- Job: the cover round a robotic mower's blade. It keeps feet away at the sides and clippings in.
- Datum, in mm: x rearward from the rear axle, y from the centre line, z from the ground with the body level. In use the nose dips 2°; the edge must clear the ground by 35.
- It hangs under a flat floor at z 92, with screw sockets for 4.2 mm screws at (−235, ±45) and (−76, ±88).
- A blade guard of radius 133 about (−157, 0) moves up and down inside. At its highest its roof is at z 84.8, with eight radial ribs to 87.8, evenly spaced, the first 22.5° from the x axis. Its upper edge is rounded to a radius of 7.5.
- The height mechanism needs a free circle of radius 59 about the same axis.
- Casters sweep a radius of 57 about (−326, ±106). Rear wheels of radius 58 turn about x 0, outside y ±110.
- Wet grass, stones, knocks. 4,000 a year.

The deck needs toughness more than stiffness, and wet grass should not stick to it. It is moulded in PP, 3 mm thick.

The dome has a radius of 139 mm at its foot. That clears the guard inside and leaves about 3 mm to the swinging casters outside. Wings at the sides make it 358 mm wide, 46 mm beyond the guard, to keep feet off. They end at x −66, 8 mm short of the wheels.

The guard reaches further back than that, so the rear has a mouth 206 mm wide at the top, where the guard is 199 wide. The mouth's edges lean 3.5°, because the mould's halves shut on each other there.

The roof has a 122 mm hole for the height mechanism. The screw heads are sunk 1 mm, which leaves 1.7 mm over the guard's roof; they stand between its ribs. Two 4 mm holes drain the top. In use the sloping rim stands about 40 to 45 mm above the ground.

CAD program (build123d, mm):

```python
"""Deck."""

import math
from build123d import *

DRAFT = math.tan(math.radians(0.6))
SHUT_OFF = math.tan(math.radians(3.5))  # edges of windows along which the halves of a mould shut on each other
WALL = 3
CLEAR = {2.9: 3.2, 3.5: 3.9, 4.2: 4.6}
BOSS = {2.9: 6, 3.5: 7, 4.2: 8.4}
FLOOR_Z = 92
BLADE_X = -157
WING_PLAN = [(-230, 179, 10), (-89, 179, 12), (-66, 158, 6)]
WING_Z, WING_EDGE = 72, 3
DECK_REAR_X = WING_PLAN[-1][0]
DECK_RIM = [(-300, 55.5), (-60, 41.5)]  # the lower edge, seen from the side
DOME_FOOT_Z, DOME_TURN, DOME_BLEND = 70, 106, 4  # the angle at which the front arc ends
DOME_FOOT, DOME_TOP = (139, 39), (133, 12)  # radius about the blade; how far behind it the rear arc has its centre
DECK_DRAIN, DECK_DRAIN_D = (-222, 107), 4
DECK_HOLE_D, DECK_MOUTH, DECK_SINK = 122, 206, 1
DECK_SCREWS = [(-235, 45), (-76, 88)]
SIDES = (-1, 1)  # left, right


def both(points):
    """The points and their mirror images across the centre line."""
    return [(x, y * side, *rest) for x, y, *rest in points for side in (SIDES if y else (1,))]


def whole(plan):
    """A closed plan from its right half."""
    return plan + [(x, -y, r) for x, y, r in reversed(plan) if y]


def outline(corners, inset=0, front=0, rear=0, least=0.5):
    """A rounded polygon, drawn in by inset all round, and further on the edges that face the front or the rear; no radius shrinks under least."""
    points = [Vector(x, y) for x, y, _ in corners]
    hand = math.copysign(1, sum(a.cross(b).Z for a, b in zip(points, points[1:] + points[:1])))
    sides = []
    for a, b in zip(points, points[1:] + points[:1]):
        way = (b - a).normalized()
        out = Vector(way.Y, -way.X) * hand
        sides.append((a - out * (inset + front * max(-out.X, 0) + rear * max(out.X, 0)), way))
    bends = []
    for (a, u), (b, v), (_, _, radius) in zip(sides[-1:] + sides[:-1], sides, corners):
        corner = a + u * ((b - a).cross(v).Z / u.cross(v).Z)
        turn = math.atan2(u.cross(v).Z, u.dot(v))
        radius = radius and max(radius - inset * math.copysign(1, turn * hand), least)
        reach = radius * math.tan(abs(turn) / 2)
        bends.append((corner - u * reach, corner + (v - u).normalized() * radius * (1 / math.cos(turn / 2) - 1), corner + v * reach))
    edges = []
    for (start, middle, end), following in zip(bends, bends[1:] + bends[:1]):
        if start != end:
            edges.append(Edge.make_three_point_arc(start, middle, end))
        edges.append(Edge.make_line(end, following[0]))
    return Wire(edges)


def tapered(corners, *levels):
    """A drafted body through levels (z, inset, front, rear, least radius) of one plan."""
    return Solid.make_loft([Pos(0, 0, z) * outline(corners, *insets) for z, *insets in levels], ruled=True)


def across(corners, inset=0, width=400):
    """A side profile, carried across the mower."""
    return Solid.extrude(Plane.XZ.offset(-width / 2) * Face(outline(corners, inset)), (0, -width, 0))


def under(line, inset=0):
    """All that lies under a line of the side view."""
    corners = [(*corner, 0)[:3] for corner in line]
    return across([(corners[0][0], 0, 0), *corners, (corners[-1][0], 0, 0)], inset)


def turned(*profile):
    """A body of revolution about z, from points (radius, z)."""
    return Solid.revolve(Face(Wire.make_polygon([(r, 0, z) for r, z in profile])), 360, Axis.Z)


def rod(d, start, end):
    return turned((0, start), (d / 2, start), (d / 2, end), (0, end))


def rib(x0, x1, y0, y1, root, tip, lean=DRAFT):
    """A drafted block that has these sizes at its tip."""
    return tapered([(x0, y0, 0), (x1, y0, 0), (x1, y1, 0), (x0, y1, 0)], (root, -abs(tip - root) * lean), (tip, 0))


def dome_outline(z, front, behind):
    """An arc about the blade and a wider one behind it, joined by their tangents."""
    a = math.radians(DOME_TURN)
    x, rear = BLADE_X + behind, front - behind * math.cos(a)
    f, g = Vector(BLADE_X + front * math.cos(a), front * math.sin(a), z), Vector(x + rear * math.cos(a), rear * math.sin(a), z)
    other = lambda p: Vector(p.X, -p.Y, z)
    return Wire([Edge.make_three_point_arc(f, (BLADE_X - front, 0, z), other(f)), Edge.make_line(other(f), other(g)), Edge.make_three_point_arc(other(g), (x + rear, 0, z), g), Edge.make_line(g, f)])


def deck_form(inset):
    """The deck's outer shape, or that shape drawn in by inset, down to well under its rim."""
    low = 30 - inset
    with BuildPart() as form:
        add(Solid.make_loft([
            dome_outline(low, DOME_FOOT[0] + 0.7 - inset, DOME_FOOT[1]),
            dome_outline(DOME_FOOT_Z - inset * 0.5, DOME_FOOT[0] - inset, DOME_FOOT[1]),
            dome_outline(FLOOR_Z - inset, DOME_TOP[0] - inset * 0.65, DOME_TOP[1] + inset * 0.3)], ruled=True))
        if not inset:
            fillet(form.faces().sort_by(Axis.Z)[-1].edges(), DOME_BLEND)
        add(rib(DECK_REAR_X - 0.4 - inset, 60, -200, 200, FLOOR_Z + 1, 20), mode=Mode.SUBTRACT)
        add(tapered(whole(WING_PLAN), (low, inset - 0.6), (WING_Z - WING_EDGE - inset * 0.4, inset), (WING_Z - inset, WING_EDGE + inset * 0.4)))
    return form.part


def deck_mouth(reach):
    """The opening at the rear, through which the blade guard reaches out of the deck."""
    return rib(DECK_REAR_X - 8, DECK_REAR_X + reach, -DECK_MOUTH / 2, DECK_MOUTH / 2, 30, FLOOR_Z - WALL, SHUT_OFF)


with BuildPart() as deck:
    add(deck_form(0))
    add(deck_form(WALL), mode=Mode.SUBTRACT)
    add(under(DECK_RIM), mode=Mode.SUBTRACT)
    add(deck_mouth(5), mode=Mode.SUBTRACT)
    with Locations((BLADE_X, 0)):
        add(rod(DECK_HOLE_D, FLOOR_Z - WALL, FLOOR_Z), mode=Mode.SUBTRACT)
    with Locations(*both(DECK_SCREWS)):
        add(rod(CLEAR[4.2], FLOOR_Z - WALL, FLOOR_Z), mode=Mode.SUBTRACT)
        add(rod(BOSS[4.2] + 0.6, FLOOR_Z - WALL, FLOOR_Z - WALL + DECK_SINK), mode=Mode.SUBTRACT)
    with Locations(*both([DECK_DRAIN])):
        add(rod(DECK_DRAIN_D, FLOOR_Z - WALL, FLOOR_Z), mode=Mode.SUBTRACT)

result = deck.part
```
